- Upper half of a plain link that keeps a gripper's finger parallel. It is screwed to a lower half, with the finger and a fixed plate between them.
- Datum: the inner pivot's axis, at this bar's lower face; z up.
- Pivot distance: 22.7 mm.
- Inner post of the lower half: 4.6 mm across, ending at z 1.0. It should centre the bar.
- Outer post: 4.6 mm across, ending at z 0.
- Screws: one 2.3 × 7 mm self-tapping screw from above into each post, head 4.4 mm across. The pilot holes are 6.3 mm deep at the inner post and 9.6 mm at the outer.
- Load: when the gripper's clutch slips, a pull of up to 20 N along the bar.
- Indoor toy; 60,000 a year.

A pull of 20 N asks little of a plastic bar, so the screws decide its thickness. At 2.8 mm there is room for a socket below and a screw seat above.

At the inner pivot the socket is 4.64 mm wide and 1 mm deep and sits over the post. The head rests in a shallow recess that leaves 1.3 mm of plastic, and the screw has 5.7 mm of thread, within the 6.3 mm pilot. At the outer pivot the post only butts against the bar. There the head sinks into a well with a 1.5 mm floor, which gives 5.5 mm of thread.

The inner eye is the weakest section. It is 7 mm across and keeps about 9 mm², so the pull causes about 2 MPa. Between the eyes the bar is 5.6 mm wide, with a panel sunk 0.5 mm into its top. It is injection moulded in ABS, flat on the parting face.

The model, in OpenSCAD:

```openscad
// Link bar. Its lower face, z 0 in the brief, lies at z = 14.4 here.

$fn = 96;
eps = 0.01;

CLEAR = 2.5;
HEAD = 4.4;
LINK = 22.7;
UPPER_BAR = [14.4, 17.2];
BAR_WIDTH = 5.6;
BAR_END_D = 7;
EYE_D = 7.4;
PIVOT_D = 4.6;
PIVOT_SOCKET = 1;

O = [0, 0];
TIP = [LINK, 0];
WELL_FLOOR = 1.5;
WELL_RIM = 0.4;
PIVOT_SEAT = UPPER_BAR[1] - 0.5;
PANEL_DEPTH = 0.5;

// A round boss or hole from z0 to z1.
module pin(at, d, z0, z1) {
    translate([at[0], at[1], z0])
        cylinder(d = d, h = z1 - z0);
}

// A link from face z0 to its outer face z1, with a raised ring at the outer pivot.
module bar(z0, z1) {
    translate([0, -BAR_WIDTH / 2, z0])
        cube([LINK, BAR_WIDTH, z1 - z0]);
    pin(O, BAR_END_D, z0, z1);
    pin(TIP, EYE_D, z0, z1 + WELL_RIM);
}

// The sunk panel in the outer face z1.
module panel(z1, start = 3.8) {
    translate([start, -1.5, z1 - PANEL_DEPTH])
        linear_extrude(PANEL_DEPTH + eps)
            offset(r = 0.6) offset(delta = -0.6)
                square([LINK - 4.6 - start, 3]);
}

// A sunk screw at the outer pivot.
module screw_well(z0, z1) {
    pin(TIP, HEAD + 0.6, z0 + WELL_FLOOR, z1 + WELL_RIM + eps);
    pin(TIP, CLEAR, z0 - eps, z1);
}

// The inner pivot's post enters the upper bar and centres it.
module pivot_socket() {
    pin(O, PIVOT_D + 0.04, UPPER_BAR[0] - eps, UPPER_BAR[0] + PIVOT_SOCKET);
    pin(O, CLEAR, UPPER_BAR[0] - eps, UPPER_BAR[1] + eps);
}

module link_bar() {
    difference() {
        bar(UPPER_BAR[0], UPPER_BAR[1]);
        panel(UPPER_BAR[1]);
        screw_well(UPPER_BAR[0], UPPER_BAR[1]);
        pivot_socket();
        pin(O, HEAD + 0.5, PIVOT_SEAT, UPPER_BAR[1] + eps);
    }
}

link_bar();
```
